- Rigid core of a wheel that throws table tennis balls. Two run in each machine and two come as spares, so 12,000 a year.
- Datum: the back face, on the axis.
- A soft elastomer tread is moulded on afterwards: 50 mm outside, 45 mm inside, 14 mm wide. It must not creep sideways.
- The core sits on a brass arbor, 6 mm with a flat 2.4 mm from the centre. A 9.5 mm flange bears on the back. The arbor ends at 16.96 mm, where an M3 screw and a 9 mm washer clamp the core.
- 15,300 rpm in play, 18,000 rpm unloaded; up to 0.03 N m.
- The owner changes it with a screwdriver.

At 18,000 rpm the core must keep its shape and run true. I take polycarbonate, which is tough and shrinks evenly. The rim's own mass and the tread's put about 5 MPa on it (1,200 x 42² plus 1,000 x 45² x 2.5 / 2), a small load for this plastic.

The form is a dished disc: a 2 mm rim, a 2.6 mm web and a 15 mm hub. The hub is 17.1 mm long, 0.14 mm longer than the arbor, so that the washer clamps the core and not the brass. A moulded length of 17 mm varies by about 0.05 mm either way. A hub of 17 mm, only 0.04 mm proud, could therefore come out 0.01 mm shorter than the arbor and sit loose under the washer; at 17.1 mm the shortest core still stands 0.09 mm proud.

The D bore is narrowest in the middle, 6.04 mm, and widens by 0.6° toward both ends. The waist centres the wheel, the flange squares it, and both core pins pull out freely. A chamfer at the back helps the owner to find the arbor.

A ridge 0.6 mm high runs round the rim and keys the tread against sideways creep. The mould parts on that ridge. The ridge can't hold the tread down: at 18,000 rpm a loose tread would carry 2 MPa round its hoop (1,000 x 45²), about the modulus of so soft an elastomer, and stretch clear of the ridge. The tread must therefore be a grade that bonds to polycarbonate in the mould, against a pull of about 0.2 MPa (1,000 x 45² x 2.5 / 22.5).

The part in build123d (millimetres):

```python
"""Wheel. The rigid core; its back lies on z = 0."""

import math
from build123d import *

DRAFT = 0.6  # of the bore, in degrees
WHEEL_D = 50
WHEEL_WIDTH = 14
WHEEL_HUB = 15
HUB_RISE = 3.1  # keeps even the shortest moulded hub proud of the arbor
TYRE = 2.5
ARBOR_D = 6
ARBOR_FLAT = 2.4
SIDE, FRONT, PLAN = Plane.YZ, Plane.XZ, Plane.XY
CUT = Mode.SUBTRACT


def tan(degrees):
    return math.tan(math.radians(degrees))


def level(plane, at):
    return plane.offset(at * math.copysign(1, sum(plane.z_dir)))


def sketch(plane, at, corners, grow=0):
    """A closed outline through corners (u, v) or (u, v, radius), moved outward by grow."""
    spots = [Vector(p[0], p[1]) for p in corners]
    sense = math.copysign(1, sum(a.cross(b).Z for a, b in zip(spots, spots[1:] + spots[:1])))
    turns = []
    for before, spot, after, corner in zip(spots[-1:] + spots, spots, spots[1:] + spots[:1], corners):
        come, go = (spot - before).normalized(), (after - spot).normalized()
        spot += Vector(come.Y + go.Y, -come.X - go.X) * (sense * grow / (1 + come.dot(go)))
        if len(corner) > 2 and corner[2]:
            radius = max(corner[2] + grow * sense * math.copysign(1, come.cross(go).Z), 0.3)
            half = math.acos(come.dot(go)) / 2
            turns.append((spot - come * radius * math.tan(half), spot + (go - come).normalized() * radius * (1 / math.cos(half) - 1),
                spot + go * radius * math.tan(half)))
        else:
            turns.append((spot,))
    edges = []
    for turn, following in zip(turns, turns[1:] + turns[:1]):
        edges += [Edge.make_three_point_arc(*turn)] if len(turn) > 1 else []
        edges += [Edge.make_line(turn[-1], following[0])] if (following[0] - turn[-1]).length > 1e-5 else []
    return level(plane, at) * Face(Wire(edges))


def pad(plane, corners, start, end, draft=0, grow=0, mode=Mode.ADD):
    """Extrudes an outline from one level to another; it narrows on the way by draft, or widens if that is negative."""
    if draft:
        loft([sketch(plane, start, corners, grow), sketch(plane, end, corners, grow - abs(end - start) * tan(draft))], ruled=True, mode=mode)
    else:
        extrude(sketch(plane, start, corners, grow), abs(end - start), level(plane, end).origin - level(plane, start).origin, mode=mode)


def pins(plane, places, d, start, end, draft=0, mode=Mode.ADD):
    """Round bosses, or holes with mode=CUT, of diameter d at start."""
    way, length = (level(plane, end).origin - level(plane, start).origin).normalized(), abs(end - start)
    with Locations(*(Plane(level(plane, start).from_local_coords((*place, 0)), z_dir=way) for place in places)):
        if draft:
            Cone(d / 2, d / 2 - length * tan(draft), length, align=(Align.CENTER, Align.CENTER, Align.MIN), mode=mode)
        else:
            Cylinder(d / 2, length, align=(Align.CENTER, Align.CENTER, Align.MIN), mode=mode)


def lead_in(plane, places, d, face, inward):
    """Chamfers the mouths of bores by 0.5."""
    pins(plane, places, d + 1, face, face + 1.3 * inward, 45, CUT)


def turned(profile, axis=Axis.Z, mode=Mode.ADD):
    """Revolves corners (radius, place along the axis)."""
    revolve(sketch(PLAN if axis == Axis.Y else FRONT, 0, profile), axis, mode=mode)


def d_hole(d, flat, start, end, draft=0, turn=0):
    """Cuts a bore along z with a flat toward +y, or turned from there; it widens on the way by draft."""
    with BuildPart() as hole:
        pins(PLAN, [(0, 0)], d, start, end, -draft)
        pad(SIDE, [(flat, start), (d, start), (d, end), (flat + abs(end - start) * tan(draft), end)], -d, d, mode=CUT)
    add(hole.part, rotation=(0, 0, turn), mode=CUT)


RIM_R, RIM_MIDDLE = WHEEL_D / 2 - TYRE, WHEEL_WIDTH / 2
TYRE_SEAT = [(RIM_R - 0.1, 0), (RIM_R, RIM_MIDDLE - 1.2), (RIM_R + 0.6, RIM_MIDDLE - 0.6), (RIM_R + 0.6, RIM_MIDDLE + 0.6), (RIM_R, RIM_MIDDLE + 1.2),
    (RIM_R - 0.1, WHEEL_WIDTH)]  # the ridge keys the tyre

top, hub = WHEEL_WIDTH + HUB_RISE, WHEEL_HUB / 2
with BuildPart() as wheel:
    turned([(0, 0), (hub - 1.6, 0), (hub - 1.4, 2.4, 0.8), (RIM_R - 2, 2.4, 0.8), (RIM_R - 1.8, 0), *TYRE_SEAT, (RIM_R - 1.7, WHEEL_WIDTH, 0.5),
        (RIM_R - 2, 5, 1.5), (hub, 5, 1), (hub - 0.3, top, 0.6), (0, top)])
    for end in (0, top):  # the bore's waist centres the wheel, and the arbor's flange squares it
        d_hole(ARBOR_D + 0.04, ARBOR_FLAT + 0.02, RIM_MIDDLE, end, DRAFT)
    lead_in(PLAN, [(0, 0)], ARBOR_D + 0.2, 0, 1)

result = wheel.part
```
